Middle section of a small servo's case: motor and electronics below, gears above. Datum: centre of the lower joint, x towards the lead, z up; mm.

- 3,000 yearly; dry, −20 to 60 °C; light.
- Outline 36×15, corners R0.8; upper joint z12.9. The upper neighbour has 0.8 walls and R1.5 screw posts, and must register sideways; the cover's lip, 34.3×13.3 and notched R1.7 round the screws, enters 1.
- Through-screws M1.6: x±16.6, y±6.1.
- Motor Ø12×14, x−5.9, front z11; pilot Ø3.4×0.9; pip Ø1.2×0.7, offset (−2.6,−2.6); screws M1.6, y±4.5. Its Ø3.22 pinion passes upward to z13.23.
- Bearing Ø7×2, x6, top z12.5, 110 N; rotating Ø5.4 carrier beneath.
- Pin feet z11.15: Ø2.01, x−2.6, 125 N; Ø1.21, x−10.7.
- Wheels above: Ø7.5, x−10.7, z12.63; Ø13.1, x−2.6, z13.43, with 0.13 beneath for its shim.
- Board top z3.5, x1.15–17, y±6.5, notched R1.7 round the through-screws; screws M1.6 (3.35,4.3), (12.6,−4.3).
- Lead grommet: x18, 4.8 wide, up to z0.175.

The bearing, pins and motor set the gear centres, so one rigid deck should locate them all. I mill the piece from 6061-T6, which is light and carries the motor's heat. The motor and board side is cut first, then the deck with its seats in one set-up.

Over the motor the deck is 1.5 mm thick, from the motor's face at z 11 to z 12.5. Over the board it is 2.6 mm thick, down to z 9.9, to take the bearing and its ledge. The motor centres in a 3.41 mm hole, which also lets the 3.22 mm pinion through. The bearing rests on a 0.6 mm ledge with a 5.8 mm hole, clear of the carrier.

The thicker pin takes 125 N, so a small boss raises its hole to z 13.3, close under the gear. The boss sits 0.25 mm off the pin's axis to clear the motor pinion.

A 1 mm lip registers the upper neighbour. It is cut away for 7 mm on each side, where the 13.1 mm wheel reaches over it. Below, two pillars carry the board, and a pocket behind the motor saves mass.

CAD program (CadQuery, mm):

```python
"""Middle case. Origin: the middle of the lower seam."""

import cadquery as cq

case_l, case_w, corner_r = 36, 15, 0.8
cover_h = 3.8
middle_h = 12.9
output_x = 6
wall, post_r, room_r = 0.8, 1.5, 1.6
lip_h, lip_w, lip_play, lip_headroom, post_relief = 1, 0.6, 0.05, 0.1, 0.15  # the lips locate on the straight walls only
lead_in = 0.3
screw_d, screw_pitch, screw_hole_d = 1.6, 0.35, 1.8
head_h = 0.8
screw_pitch_x, screw_pitch_y = 33.2, 12.2
recess_h = 0.6
first_centres, stage_centres, final_centres = 4.8, 8.1, 8.6
first_face = 0.6
end_play = 0.03
wheel_gap = 0.2
press = 0.01
middle_pin_d = 2
second_pin_d = 1.2
pin_play = 0.01  # in the deck's reamed holes
shim_t = 0.1
lower_bearing = (3, 7, 2)
lower_seat_d = lower_bearing[1]
lower_ledge_d = 5.8
lower_ledge_h = 0.6
pip_at = (-2.6, -2.6)
pip_hole_d = 1.25
motor_screw_pitch = 9
motor_bore_d, pilot_seat_d = 12.1, 3.41
deck_drop = 0.4
deck_t = 1.5
steady_l, steady_w, steady_offset, lip_gap_l = 3.6, 5, 0.25, 7
end_pocket_l = 7
board_t = 0.8
board_rise = 2.7
board_screws, pillar_r, board_thread_l = [(3.35, 4.3), (12.6, -4.3)], 1.5, 3.3
lead_rise = 2.9
neck_w = 4.8
window_h = 2.15  # the cover squeezes the grommet's neck on to the cores
base_z = head_h - recess_h
lower_seam_z = base_z + cover_h
upper_seam_z = lower_seam_z + middle_h
deck_z = upper_seam_z - deck_drop
motor_z = deck_z - deck_t
spacing = shim_t + end_play
first_gear_z = deck_z + spacing
second_gear_z = first_gear_z + first_face + wheel_gap
steady_z = second_gear_z - spacing
middle_x = output_x - final_centres
second_x = middle_x - stage_centres
motor_x = second_x + first_centres
bay_x = motor_x + motor_bore_d / 2 + wall
cover_wall = wall + lip_w
screw_places = [(sx * screw_pitch_x / 2, sy * screw_pitch_y / 2) for sx in (-1, 1) for sy in (-1, 1)]
motor_screws = [(motor_x, sy * motor_screw_pitch / 2) for sy in (-1, 1)]
pip_hole_at = (motor_x + pip_at[0], pip_at[1])
pin_feet = [(x, d + press + pin_play, mouth_z - lower_seam_z) for x, d, mouth_z in ((middle_x, middle_pin_d, steady_z), (second_x, second_pin_d, deck_z))]


def rounded_block(length, width, height, radius):
    """A block with rounded upright edges, standing on the origin."""
    return cq.Workplane("XY").box(length, width, height, centered=(True, True, False)).edges("|Z").fillet(radius)


def prism(outline, height, z=0):
    return cq.Workplane("XY", origin=(0, 0, z)).placeSketch(outline).extrude(height)


def cylinders(places, d, height, z=0):
    return cq.Workplane("XY", origin=(0, 0, z)).pushPoints(places).circle(d / 2).extrude(height)


def room(inset=0, relief=0):
    """The inside of the walls, round the four screw posts."""
    return (
        cq.Sketch()
        .rect(case_l - 2 * (wall + inset), case_w - 2 * (wall + inset))
        .push(screw_places)
        .circle(post_r + inset + relief, mode="s")
        .reset()
        .clean()
        .vertices()
        .fillet(room_r)
        .reset()
    )


def lip_outside():
    return room(lip_play, post_relief)


def lip_inside():
    return room(lip_w, post_relief)


def board_bay(height):
    """The room beside the motor that takes the board."""
    beside = rounded_block(case_l, case_w - 2 * wall, height, room_r).translate((bay_x + case_l / 2, 0, 0))
    return prism(room(), height).intersect(beside)


def sensor_bay(height):
    """The room above the board, between the two corner pillars that carry it."""
    half_w, end_x = case_w / 2 - wall, case_l / 2 - wall
    (near_x, near_y), (far_x, far_y) = board_screws
    between = (
        cq.Workplane("XY")
        .polyline([
            (bay_x, -half_w), (far_x - pillar_r, -half_w), (far_x - pillar_r, far_y + pillar_r), (end_x, far_y + pillar_r),
            (end_x, half_w), (near_x + pillar_r, half_w), (near_x + pillar_r, near_y - pillar_r), (bay_x, near_y - pillar_r),
        ])
        .close()
        .extrude(height)
        .edges("|Z")
        .fillet(room_r)
    )
    return prism(room(), height).intersect(between)


def end_pocket(height):
    """Lightens the case behind the motor."""
    behind = rounded_block(case_l, case_w - 2 * wall, height, room_r).translate((wall - case_l + end_pocket_l, 0, 0))
    return prism(room(), height).intersect(behind)


def steady(height):
    """The boss on the deck that holds the middle pin's foot close under its gears."""
    return rounded_block(steady_l, steady_w, height, room_r).translate((middle_x + steady_offset, 0, 0))


ledge, deck, motor_top = board_rise + board_t, deck_z - lower_seam_z, motor_z - lower_seam_z

case = (
    rounded_block(case_l, case_w, middle_h, corner_r)
    .union(prism(lip_outside(), lip_h, middle_h))
    .faces(">Z")
    .edges()
    .chamfer(lead_in)
    .cut(prism(lip_inside(), deck_drop + lip_h, deck))
)
# the second gear reaches over the lip
lip_gap = cq.Workplane("XY").box(lip_gap_l, case_w, lip_h, centered=(True, True, False))
case = (
    case.cut(lip_gap.translate((middle_x, 0, middle_h)))
    .union(steady(steady_z - deck_z).translate((0, 0, deck)))
    .cut(prism(room(), lip_h + lip_headroom))
)
case = case.newObject(case.faces("<Z").val().innerWires()[0].Edges()).chamfer(lead_in)

case = (
    case.cut(board_bay(ledge))
    .cut(sensor_bay(deck - lower_bearing[2] - lower_ledge_h))
    .cut(end_pocket(motor_top))
    .cut(cylinders([(motor_x, 0)], motor_bore_d, motor_top))
    .cut(cq.Solid.makeCone(motor_bore_d / 2 + lead_in, motor_bore_d / 2, lead_in, cq.Vector(motor_x, 0, lip_h + lip_headroom)))
)

for (x, y), d in (((motor_x, 0), pilot_seat_d), (pip_hole_at, pip_hole_d)):
    case = case.cut(cq.Solid.makeCone(d / 2 + lead_in, d / 2, lead_in, cq.Vector(x, y, motor_top)))
    case = case.cut(cylinders([(x, y)], d, deck_t, motor_top))

case = (
    case.cut(cylinders([(output_x, 0)], lower_seat_d, lower_bearing[2], deck - lower_bearing[2]))
    .cut(cylinders([(output_x, 0)], lower_ledge_d, deck))
    .cut(cq.Solid.makeCone(lower_seat_d / 2, lower_seat_d / 2 + lead_in, lead_in, cq.Vector(output_x, 0, deck - lead_in)))
)

for x, d, mouth in pin_feet:
    case = (
        case.copyWorkplane(cq.Workplane("XY", origin=(0, 0, mouth)))
        .pushPoints([(x, 0)])
        .cskHole(d, d + 2 * lead_in, 90, depth=mouth - motor_top)
    )

case = (
    case.cut(cylinders(screw_places + motor_screws, screw_hole_d, middle_h))
    .cut(cylinders(board_screws, screw_d, board_thread_l, ledge))
    .cut(cylinders(board_screws, screw_d - screw_pitch, board_thread_l + 3 * screw_pitch, ledge))
    .cut(cq.Workplane("XY").box(2 * cover_wall, neck_w, window_h).translate((case_l / 2, 0, lead_rise - cover_h)))
)

result = case
```
